Needed: a clamp body that grips the back edge of a printing screen's frame. Distances are forward from the upright plate it is bolted to.

- Frames are 20 to 38 mm thick and up to 510 mm wide, and lie flat in the clamp.
- The plate has two 9 mm holes, 104 mm apart, level, and 34 mm above the frame's underside.
- The body must move at least 5 mm up and down on the plate, and tilt slightly. Its bolts are tightened from behind, with the screen in place.
- A pressure bar, 260 mm long, 20 mm high and 25 mm deep, comes down on the frame. Two M10 hand screws, 158 mm apart and 33 mm forward, drive it through weld nuts 8 mm high.
- Each screw can push back with 2.3 kN.
- The frame also needs fine setting in and out by finger screws, 4 mm each way.
- The shirt board, pushed fully in, begins 73 mm forward, 4 mm below the frame.
- 1800 a year.

Frame, bar and nut stack up to 38 + 20 + 8 = 66 mm. A channel 68 mm high inside takes them, open to the front. It is 270 mm long, just over the bar.

The screws try to spread the lips. If each loads 112 mm of the upper lip, 6 mm steel sees 2300 x 30 / 672 = 103 MPa. In 4 mm it would reach about 240 MPa, the yield point of S235. So the body is 6 mm S235, laser cut and folded.

The lower lip is 60 mm deep, which supports the frame and stops 13 mm short of the board. The upper lip is 52 mm and has holes for the weld nuts.

Two upright slots, 9 x 23 mm, hold the square necks of M8 coach bolts. These can't turn, so a spanner behind is enough, and the body moves 7 mm each way. Two tapped M6 holes in the back take thumb screws that set the frame in and out.

The model, in FreeCAD:

```python
"""Screen clamp. A channel that opens outward; x = 0 is its back, and z = 0 lies 37 above the frame's underside. The upright slots set the screen's height and level."""

import math

import FreeCAD as App
import Part
from FreeCAD import Vector

THICK = 4
HEAVY = 6
PLATE = 10
BEND_R = {THICK: 4, HEAVY: 8}  # inside
CLEAR = {8: 9, 10: 11, 12: 13.5}  # clearance holes
WELD_NUT = {8: (14, 6.5, 10.5), 10: (17, 8, 12.5)}  # DIN 929: across flats, height, hole in the sheet
HUB_SHORT = 37
TIER_GAP = 6
LOWER_Z = 932
UPPER_Z = LOWER_Z + 2 * HUB_SHORT + TIER_GAP + PLATE
ARM = 50
ARM_TOP = LOWER_Z + ARM
PLATEN_T = 18
PILLOW_H = 19
PIVOT_Z = UPPER_Z + PILLOW_H
CLAMP_X, CLAMP_L, CLAMP_H, LOWER_LIP, UPPER_LIP = 315, 270, 80, 60, 52
OFF_CONTACT = 4  # a lowered screen over the platen
CLAMP_LOW = ARM_TOP + PLATEN_T + OFF_CONTACT - HEAVY - PIVOT_Z
CLAMP_TOP = CLAMP_LOW + CLAMP_H
CLAMP_BOLT_Y, CLAMP_BOLT_Z, CLAMP_SET = 52, CLAMP_LOW + CLAMP_H / 2, 7  # CLAMP_SET: travel up and down
PUSH_Y, PUSH_Z = 95, CLAMP_LOW + HEAVY + 15  # the frame's back rests on two thumb screws, which move it in and out
KNOB_X, KNOB_Y = CLAMP_X + 33, 79
SIDES = (-1, 1)


def flange(start, end, up, height, t, corner=3):
    """A square edge flange of sheet t. It leaves the plate's outer face along start-end; seen from up, the plate lies to the left."""
    run, inner, outer = end - start, BEND_R[t], BEND_R[t] + t
    out = run.cross(up).normalize()

    def at(x, y):
        return start + out * x + up * y

    def bend(r):
        """The middle of the bend's arc of radius r."""
        return at(r * math.sqrt(0.5), outer - r * math.sqrt(0.5))

    profile = Part.Wire([
        Part.Arc(at(0, 0), bend(outer), at(outer, outer)).toShape(),
        Part.LineSegment(at(outer, outer), at(outer, height)).toShape(),
        Part.LineSegment(at(outer, height), at(inner, height)).toShape(),
        Part.LineSegment(at(inner, height), at(inner, outer)).toShape(),
        Part.Arc(at(inner, outer), bend(inner), at(0, t)).toShape(),
        Part.LineSegment(at(0, t), at(0, 0)).toShape(),
    ])
    part = Part.Face(profile).extrude(run)
    if corner:
        corners = [e for e in part.Edges
                   if abs(e.Length - t) < 1e-4 and (e.CenterOfMass - start).dot(up) > height - 1e-4]
        part = part.makeFillet(corner, corners)
    return part


half, low, high = CLAMP_L / 2, CLAMP_LOW + HEAVY + BEND_R[HEAVY], CLAMP_TOP - HEAVY - BEND_R[HEAVY]
X = Vector(1, 0, 0)

plate = Part.makeBox(HEAVY, CLAMP_L, high - low, Vector(0, -half, low))
part = plate.multiFuse([
    flange(Vector(0, -half, low), Vector(0, half, low), X, LOWER_LIP, HEAVY, 5),
    flange(Vector(0, half, high), Vector(0, -half, high), X, UPPER_LIP, HEAVY, 5),
]).removeSplitter()

slot_w, slot_h = CLEAR[8], 2 * CLAMP_SET + CLEAR[8]
for s in SIDES:
    # for the square necks of DIN 603 bolts
    slot = Part.makeBox(HEAVY, slot_w, slot_h, Vector(0, s * CLAMP_BOLT_Y - slot_w / 2, CLAMP_BOLT_Z - slot_h / 2))
    slot = slot.makeFillet(1, [e for e in slot.Edges if abs(e.Length - HEAVY) < 1e-4])
    part = part.cut(slot)
    part = part.cut(Part.makeCylinder(6 / 2, HEAVY, Vector(0, s * PUSH_Y, PUSH_Z), X))
    part = part.cut(Part.makeCylinder(WELD_NUT[10][2] / 2, HEAVY,
                                      Vector(KNOB_X - CLAMP_X, s * KNOB_Y, CLAMP_TOP - HEAVY)))

result = part.removeSplitter()
Part.show(result)
```
